Dry housing for the motors and electronics of a pool cleaner, 5 m under water.

- Datum: centre of its open underside; x across, z up.
- Lid below, with a gasket centred on 253 × 91 mm.
- Hull posts at (±149, ±44), z 0. Room: 320 × 117 mm.
- Two gearmotors along x, axes at z 36. Each has a seal housing on its nose: a 60 mm square flange bears at x ±121.5, and a 32 mm neck passes the wall, sealed by a 36 × 2 O-ring and held outside by a nut 36 mm across flats. Peak torque 6 N m each.
- Upright pump motor, 68 mm, in the middle: the same seal housing and nut, its 60 mm square flange bearing at z 106.8.
- Above: dome seats at (±118, ±37), z 128; cable clamp seats at (−96, 20 ± 11.5), z 122; M20 socket at (84, 20).
- Inside: circuit board on four screws at (−77 ± 34, ±31), z 98; desiccant 56 × 18 × 20 mm.
- 0.5 bar, either way.
- 6,000 a year.

Everything hangs from the roof and walls, so the open side faces down and one flat lid closes it. I mould the box in PP-GF30: stiff, and at home in chlorinated water.

Walls are 3.2 mm. At 0.5 bar the long wall, 107 mm high, would see about 0.5 × 0.05 × 107² / 3.2² = 28 MPa as a plain clamped plate. Five outside ribs on each long wall lower that and limit creep.

The end walls need draft, but an O-ring needs a face square to its neck. So each end has a thicker pad that is milled flat after moulding. Ribs beside each square flange stop the gearmotor from turning, which leaves the neck's nut only to clamp.

Fourteen screws round the flange squeeze the gasket, in bosses outside the seal. Blind posts on the roof take the dome and the clamp, so none of their screws opens a leak path. Board posts and the desiccant's pocket hang inside.

The part in CadQuery (millimetres):

```python
"""Motor box. Its open underside, z 0 in the brief, lies at z = 94 here."""

import math
import cadquery as cq

DRAFT, PIN_DRAFT = 1, 0.6
PILOT, CLEAR = 3.3, 4.5  # holes for 4.2 thread-forming screws
PILOT_SMALL = 2.3
SIDES = (1, -1)
CORNERS = [(1, 1), (-1, 1), (-1, -1), (1, -1)]
DRIVE_Z = 130
WAIST_Z = 94
MOUNT_X = 149
MOUNT_Y = 44
DOME_SCREW = (118, 37)
DOME_SEAT = 222
BOX_X, BOX_Y, BOX_TOP, BOX_WALL, BOX_DRAFT = 126, 45, 204, 3.2, 0.6
FLANGE_X = 141
FLANGE_Y = 58
FLANGE_T = 4
RIBBED_SCREWS = (-110, -55, 0, 55, 110)
LID_SCREWS = [(x, s * 52.5) for x in RIBBED_SCREWS for s in SIDES] + [(i * 135, j * 37) for i, j in CORNERS]
NECK_D = 32
NECK_AF = 36
PAD_X, PAD_Y, GEAR_TOP = 121.5, 22.4, 161
GEAR_SQUARE = 60
SOCKET_AT = (84, 20)
SOCKET_D = 20
BOARD_X = -77
BOARD_Z = 192
BOARD_HOLES = (34, 31)
POUCH_AT, POUCH, POUCH_LOW = (80, -12), (56, 18, 20), 163
CLAMP_AT = (-96, 20)
CLAMP_Z = 216
CLAMP_REACH = 11.5


def lean(height, degrees=DRAFT):
    return abs(height) * math.tan(math.radians(degrees))


def plan(half_x, half_y, radius):
    """A rounded rectangle."""
    return cq.Sketch().rect(2 * half_x, 2 * half_y).vertices().fillet(radius)


def tub(half_x, half_y, radius, z0, z1, draft=DRAFT):
    """A rounded block of this size at z0, which narrows toward z1."""
    less = lean(z1 - z0, draft)
    end = plan(half_x - less, half_y - less, radius - less).moved(cq.Location((0, 0, z1 - z0)))
    return cq.Workplane(origin=(0, 0, z0)).placeSketch(plan(half_x, half_y, radius), end).loft(ruled=True)


def peg(d, z0, z1, draft=DRAFT):
    """A boss or core pin, d across at its free end z0, which thickens toward z1."""
    (low, r_low), (high, r_high) = sorted([(z0, d / 2), (z1, d / 2 + lean(z1 - z0, draft))])
    return cq.Solid.makeCone(r_low, r_high, high - low, cq.Vector(0, 0, low))


def pilot(d, floor, mouth):
    """The cored hole of a thread-forming screw, tapered just enough to leave its pin."""
    return peg(d + 0.1 - 2 * lean(mouth - floor, PIN_DRAFT), floor, mouth, PIN_DRAFT)


def block(x0, x1, y0, y1, z0, z1, draft):
    """A box of this size at z0, which narrows toward z1."""
    less = lean(z1 - z0, draft)
    return (
        cq.Workplane(origin=((x0 + x1) / 2, (y0 + y1) / 2, z0))
        .rect(x1 - x0, y1 - y0)
        .workplane(offset=z1 - z0)
        .rect(x1 - x0 - 2 * less, y1 - y0 - 2 * less)
        .loft(ruled=True)
    )


def at(points, shape):
    """A copy of the shape at each point."""
    return cq.Workplane().pushPoints(points).eachpoint(shape)


def both_ends(part):
    """The part, and its copy turned half round the box."""
    return part.add(part.rotate((0, 0, 0), (0, 0, 1), 180))


def flanks(shape):
    """The shape laid along the drive's axis, at both ends."""
    return both_ends(cq.Workplane("YZ", origin=(0, 0, DRIVE_Z)).eachpoint(shape))


def gear_pads():
    """An upright pad on each end wall, as moulded; it is milled square and flat for a seal housing and its O-ring."""
    return both_ends(block(PAD_X - 1.4, BOX_X, -PAD_Y, PAD_Y, BOX_TOP - BOX_WALL, DRIVE_Z - GEAR_SQUARE / 2, BOX_DRAFT))


def gear_room():
    return cq.Workplane(origin=(0, 0, WAIST_Z)).box(2 * PAD_X, GEAR_SQUARE, GEAR_TOP - WAIST_Z, centered=(True, True, False))


def neck_holes():
    """Where the three seal housings pass the wall."""
    sides = flanks(peg(NECK_D + 0.15, PAD_X - 2, BOX_X + 1, PIN_DRAFT))
    return sides.add(peg(NECK_D + 0.15, BOX_TOP - BOX_WALL, BOX_TOP, PIN_DRAFT))


def box_room():
    return tub(BOX_X - BOX_WALL, BOX_Y - BOX_WALL, 7, WAIST_Z, BOX_TOP - BOX_WALL, BOX_DRAFT).cut(gear_pads())


def make_motor_box():
    roof, deck = BOX_TOP - BOX_WALL, WAIST_Z + FLANGE_T
    mounts = [(i * MOUNT_X, j * MOUNT_Y) for i, j in CORNERS]
    lugs = [(i * (MOUNT_X - 4), j * MOUNT_Y) for i, j in CORNERS]
    dome_screws = [(i * DOME_SCREW[0], j * DOME_SCREW[1]) for i, j in CORNERS]
    board = [(BOARD_X + i * BOARD_HOLES[0], j * BOARD_HOLES[1]) for i, j in CORNERS]
    clamp = [(CLAMP_AT[0], CLAMP_AT[1] + s * CLAMP_REACH) for s in SIDES]

    box = tub(BOX_X, BOX_Y, 10, WAIST_Z, BOX_TOP, BOX_DRAFT).union(tub(FLANGE_X, FLANGE_Y, 10, WAIST_Z, deck))
    box = box.union(at(lugs, tub(10.5, 6.5, 6, WAIST_Z, deck, 2).val()))

    # Bosses of the lid's screws, with ribs up the long walls
    box = box.union(at(LID_SCREWS, peg(8.4, deck + 12, deck - 1)))
    rib = (
        cq.Workplane(origin=(0, 0, deck - 1))
        .moveTo(0, (BOX_Y - 2 + 50) / 2)
        .rect(2 * 1.6, 50 - (BOX_Y - 2))
        .workplane(offset=roof - 8 - (deck - 1))
        .moveTo(0, BOX_Y - 0.75)
        .rect(2 * 0.7, 2.5)
        .loft(ruled=True)
    )
    box = box.union(both_ends(at([(x, 0) for x in RIBBED_SCREWS], rib.val())))

    # Seats for the housings' nuts, posts for the dome, and the cable clamp's saddle
    box = box.union(flanks(peg(NECK_AF + 8, BOX_X, BOX_X - 2, 3)))
    box = box.union(at(dome_screws, peg(8.6, DOME_SEAT, roof + 1)))
    box = box.union(at(clamp, peg(8.6, CLAMP_Z, roof + 1)))
    saddle = block(-1.1, 1.1, -CLAMP_REACH, CLAMP_REACH, roof + 1, CLAMP_Z, DRAFT)
    box = box.union(at([(CLAMP_AT[0] + x, CLAMP_AT[1]) for x in (-2.8, 2.8)], saddle.val()))

    box = box.cut(box_room()).cut(gear_room())

    # Ribs either side of each housing's square flange, which take the motor's torque
    half = GEAR_SQUARE / 2
    stop = block(PAD_X - 4, BOX_X - 2.5, -1.6, 1.6, roof + 1, DRIVE_Z + 10, BOX_DRAFT)
    box = box.union(both_ends(at([(0, s * (half + 1.4)) for s in SIDES], stop.val())))
    box = box.union(both_ends(block(-22, 22, half, half + 2.6, roof + 1, roof - 3.5, 3)))

    # Bosses for the board, and the desiccant's pocket, which the gearmotor shuts
    box = box.union(at(board, peg(6.4, BOARD_Z, roof + 1)))
    long, wide = POUCH[:2]
    pocket = tub(long / 2 + 2.2, wide / 2 + 2.2, 4, roof + 1, POUCH_LOW, PIN_DRAFT).cut(
        tub(long / 2, wide / 2, 2, POUCH_LOW, roof, PIN_DRAFT)
    )
    box = box.union(pocket.translate((*POUCH_AT, 0)))

    return (
        box.cut(neck_holes())
        .cut(at(dome_screws, pilot(PILOT, BOX_TOP, DOME_SEAT)))
        .cut(at(board, pilot(PILOT_SMALL, roof, BOARD_Z)))
        .cut(at(LID_SCREWS, pilot(PILOT, deck + 9.5, WAIST_Z)))
        .cut(cq.Workplane(origin=(0, 0, WAIST_Z)).pushPoints(mounts).circle(CLEAR / 2).extrude(FLANGE_T))
        .cut(at(clamp, pilot(PILOT, BOX_TOP - 0.5, CLAMP_Z)))
        .cut(at([SOCKET_AT], peg(SOCKET_D + 0.3, roof - 1, BOX_TOP + 1)))
    )


result = make_motor_box()
```
